Two facing rails, 210 mm over all, form each 1,100 mm straight of an overhead track for a shuttle; design one half. Measured from its outer face and underside, an 80 mm wheel rolls on it from 25 to 65 mm in, with up to 2.2 kN. Guide rollers push outward on it between 79 and 94 mm up, and other rollers press up from below, 48 to 63 mm in. The trolley's neck, 38 mm wide, passes midway between the halves. Steel saddles may hold the outer face at 130, 330, 450 and 520 mm either side of mid-length, charging brackets at 270 and 330 mm, and a ledge may lie under either end. It works indoors and dry, weight on the racking counts, and 600 are needed a year.

Wheel below, rollers at the side and saddles outside ask for an angle: a floor to roll on and a wall to steer by and hang from. Extruded 6063-T6 angle comes with both faces straight, so the shop only saws, drills and taps.

The floor reaches 75 mm in, 10 past the wheel and 11 short of the neck. The wall is 100 mm high, 6 above the roller band. Thickness is 8 mm. The wheel's middle stands 37 mm from the wall, so 2.2 kN x 37 mm over 80 mm of length gives about 95 MPa, a little over half the alloy's yield.

Ten M8 holes in the wall serve saddles and brackets. At 75 mm up, their rims end just where the guide rollers' band begins. One M8 hole near each end of the floor takes the ledge's bolt, 19 mm in, beside the wheel's path.

The part in OpenSCAD (millimetres):

```openscad
// Rail. One half of a straight track: an aluminium angle, its heel on the origin.

$fn = 96;
eps = 0.01;

RAIL_W = 210;
RAIL_H = 100;
SLOT = 60;
RAIL_T = 8;  // wall and flange
RAIL_L = 1100;
RAIL_HOLE_Z = 75;
RAIL_HOLE_D = 8;
FLANGE_HOLE_X = 86;
SPLICE_HOLES = [-20, 30, 100];  // from the joint: in the curve, then in the rail
// holes for hangers and charging brackets, from a rail's middle
HANGER_STATIONS = [-330, -130, 130, 330];
CHARGE_STATIONS = [270, 330];

reach = (RAIL_W - SLOT) / 2;

module angle_profile() {
    polygon([
        [0, 0], [0, RAIL_H], [-RAIL_T, RAIL_H],
        [-RAIL_T, RAIL_T], [-reach, RAIL_T], [-reach, 0]
    ]);
}

// A round hole through a wall that stands on z = 0.
module bore() {
    translate([0, 0, -eps])
        cylinder(d = RAIL_HOLE_D, h = RAIL_T + 2 * eps);
}

module wall_hole(y) {
    translate([-RAIL_T, y, RAIL_HOLE_Z])
        rotate([0, 90, 0])
            bore();
}

module rail_holes() {
    for (s = [-1, 1]) {
        for (d = [SPLICE_HOLES[1], SPLICE_HOLES[2]])
            wall_hole(s * (RAIL_L / 2 - d));
        for (y = CHARGE_STATIONS)
            wall_hole(s * y);
    }
    for (y = HANGER_STATIONS)
        wall_hole(y);
}

module flange_holes() {
    for (s = [-1, 1])
        translate([FLANGE_HOLE_X - RAIL_W / 2, s * (RAIL_L / 2 - SPLICE_HOLES[1]), 0])
            bore();
}

module rail() {
    difference() {
        rotate([90, 0, 0])
            linear_extrude(height = RAIL_L, center = true)
                angle_profile();
        rail_holes();
        flange_holes();
    }
}

rail();
```
